Phase terminals in a servo motor stand very close to its earthed housing. The wire wrapped on them reaches 53.1 mm across, and the housing's bore is 54 mm. Design the barrier between them.

Measured from the stator stack's rear face, going rearward:
- insulator and circuit board, 53.4 mm across, end at 9.1 mm
- pin tips end at 10.3 mm, the nearest pins 21° either side of the plug
- a plug 9.8 mm wide enters radially just behind the board, at 0°
- board lugs stand at 60°, 180° and 300°, away from the pins

Up to 200 V, about 100 °C, flame-retardant. The barrier goes on after the winding is varnished and must stay put while the housing, heated to 145 °C, slides over it. 50,000 a year.

Only 0.3 mm is free on each side between the 53.4 mm insulator and the 54 mm bore. No moulded wall fits there, so the barrier is flame-retardant polycarbonate film, 0.2 mm thick, cut flat and rolled hot. At 53.9 mm outside it leaves 0.05 mm to each neighbour.

It is 10.5 mm long, from 1.1 to 11.6 mm behind the stack, and so reaches 1.3 mm past the pin tips. A notch 11 mm wide and 2.5 deep lets the plug in. The notch stops level with the board's rear face, and the nearest pins lie well to each side of it.

The ends meet with a gap of 0.3 mm at 180°, opposite the plug. A plastic lug lies behind that gap, and no live pin is near it.

A dab of neutral-cure silicone on each of the three lugs holds the film, and at 180° both its ends. It is wiped flush at the gap and cured before the housing goes on. At 145 °C the bore is about 0.16 mm wider, so it passes the film with 0.13 mm to spare on each side, and the cold stack then cools it. Silicone bears that heat, and polycarbonate softens only at about 147 °C.

CAD program (FreeCAD, mm):

```python
"""Winding sleeve. Film between the housing and the terminals, notched for the plug; its ends meet over a lug.

z = 0 is its rear edge, 11.6 behind the stack, and z runs toward the stack. The plug's side, 0°, is +x."""

import FreeCAD as App
import Part
from FreeCAD import Vector

STACK_L = 50
SLEEVE_D, SLEEVE_L, FILM_T, SLEEVE_OVER, SLEEVE_NOTCH, SLEEVE_SEAM = 53.9, 10.5, 0.2, 2.5, 11, 0.3


def ring(outer, inner, height):
    return Part.makeCylinder(outer / 2, height).cut(Part.makeCylinder(inner / 2, height))


sleeve = ring(SLEEVE_D, SLEEVE_D - 2 * FILM_T, SLEEVE_L)
sleeve = sleeve.cut(Part.makeBox(SLEEVE_D, SLEEVE_NOTCH, SLEEVE_OVER, Vector(0, -SLEEVE_NOTCH / 2, 0)))
sleeve = sleeve.cut(Part.makeBox(SLEEVE_D, SLEEVE_SEAM, STACK_L, Vector(-SLEEVE_D, -SLEEVE_SEAM / 2, 0)))

result = sleeve
Part.show(result)
```
